A closed server slide should stay shut until it is pulled on purpose, with roughly 25 N. This piece stands on a steel tongue 7 mm wide and 1.5 thick, of which 9.9 mm is free, at the fixed member's rear end; the moving member's 1.2 mm web ends in a fork whose 7.6 mm throat leads to a 9.1 mm round, centred 7.5 mm ahead of the tongue's middle when closed, and which opens to 11.2 mm behind the throat. The web's far face is 0.6 mm past the tongue's tip, the intermediate member's web starts 10.8 mm from that face, and nothing else keeps the piece on; 200,000 a year.

A soft bulb that the fork must squeeze past needs no spring or extra joint. It is 9 mm in diameter, so the 7.6 mm throat presses it in by 0.7 mm on each side, and then it lies free in its round. A 3.5 mm bore through it makes it easier to squeeze. With TPU I estimate a hold of 25 N, to be tested.

The bulb is joined by a 5.6 mm neck to a block round the tongue, 10.6 mm wide to fit the fork's opening. The piece is 10.5 mm high with one constant outline, so it moulds in a single pull.

Nothing else holds it, so the seat is 0.3 mm smaller than the tongue both ways. I estimate 48 N to pull it off, while the fork's 25 N acts across the tongue, not along it. A 0.5 mm chamfer leads the tongue in.

The model, in CadQuery:

```python
"""Detent. It stands on the outer member's end flange; the fork in the inner member's web snaps round its hollow bulb."""

import cadquery as cq

OPENING = 450.85
CHASSIS = 424
CHASSIS_GAP = 0.5
T = 1.5
SLIDE_END = 526
MIDDLE_BACK = -0.6
INNER_BACK = (CHASSIS - OPENING) / 2 + CHASSIS_GAP
CAGE_GAP = 0.3
END_TONGUE = 7
DETENT_AT = (SLIDE_END + T / 2, 0, INNER_BACK)
BULB_X, BULB, BULB_BORE, THROAT = -7.5, 9, 3.5, 7.6  # the detent's bulb, and the throat of the fork that holds it
DETENT_GRIP = 0.3

height = MIDDLE_BACK - T - CAGE_GAP - DETENT_AT[2]
result = (
    cq.Workplane("XY")
    .box(T + 3.6, END_TONGUE + 3.6, height, centered=(True, True, False))
    .edges("|Z")
    .fillet(1.5)
    .moveTo(BULB_X / 2, 0)
    .rect(-BULB_X, THROAT - 2)
    .extrude(height)
    .moveTo(BULB_X, 0)
    .circle(BULB / 2)
    .extrude(height)
    .moveTo(BULB_X, 0)
    .circle(BULB_BORE / 2)
    .cutBlind(height)
    .moveTo(0, 0)
    .rect(T - DETENT_GRIP, END_TONGUE - DETENT_GRIP)
    .cutBlind(height)
    .edges(
        cq.selectors.BoxSelector(
            (-T / 2, -END_TONGUE / 2, height - 0.1), (T / 2, END_TONGUE / 2, height + 0.1), boundingbox=True
        )
    )
    .chamfer(0.5)  # lead-in for the tongue
)
```
